The upper run of a rubber track needs support between its end wheels, whose axles are 504 mm apart, or it sags onto the frame. Heights are above the axles, lengths from the middle between two cross bridges. The bridges are 12 mm thick, stand at ±103 mm and end at 46 mm, each with an M6 thread 14 mm deep in its top.

The track's smooth inner band is 60 mm wide and runs at 66 mm. Two rows of guide horns hang 11 mm below it, 32.4 mm over both rows. The run weighs about 2 kg and moves both ways at up to 0.73 m/s, wet and full of grit, with no lubrication. The end wheels come no closer than 162 mm from the middle. Make 60 a year, and let a fitter replace it from above once the track is off.

Rubber has to slide on this dry or wet, under little weight, so I choose polyethylene (HDPE), milled from plate. No moulding tool pays at 60 a year.

The strip fills the 20 mm between bridges and band and is 57 mm wide, just inside the band. A groove 35 mm wide and 12 mm deep lets the horns through with 1.3 mm at each side and 1 mm below. That leaves two rails of 11 mm. The chamfer along their outer edges takes 3 mm, so the band runs on 8 mm of each.

At 330 mm long it carries most of the run. Its ends reach 165 mm, but from the strip's underside up, the end wheels have already curved back to 180 mm. The top edges have 3 mm chamfers, so the band rides on from either direction. Two countersunk M6 screws sit in the groove's floor, their heads flush, and the two rows of horns, 18.4 mm apart, pass on each side of them. The floor is 8 mm thick, and a 20 mm screw still has 12 mm of thread in the bridge.

The model, in CadQuery:

```python
"""Slide strip."""

import cadquery as cq

SIDES = (-1, 1)
EDGE = 1  # the chamfer on the strip's top edges is three times this
CLEAR = {6: 6.6, 8: 9, 10: 11}
BRIDGE_X = 103
STRIP_L = 330
STRIP_T = 20
STRIP_SCREW = 6
STRIP_SINK = 13.6
STRIP_R = 6
WHEEL_W, GROOVE_W, GROOVE_DEPTH = 57, 35, 12  # the strip's width, and the groove that lets the horns through between its two rails


def make_slide_strip():
    """Carries the track's upper run. z = 0 is its underside, on the bridges, 46 above the axles"""
    return (
        cq.Workplane("XY")
        .rect(STRIP_L, WHEEL_W)
        .extrude(STRIP_T)
        .edges("|Z")
        .fillet(STRIP_R)
        .faces(">Z")
        .edges()
        .chamfer(3 * EDGE)
        .copyWorkplane(cq.Workplane("XY", origin=(0, 0, STRIP_T)))
        .rect(2 * STRIP_L, GROOVE_W)
        .cutBlind(-GROOVE_DEPTH)
        .copyWorkplane(cq.Workplane("XY", origin=(0, 0, STRIP_T - GROOVE_DEPTH)))
        .pushPoints([(x * BRIDGE_X, 0) for x in SIDES])
        .cskHole(CLEAR[STRIP_SCREW], STRIP_SINK, 90)
    )


result = make_slide_strip()
```
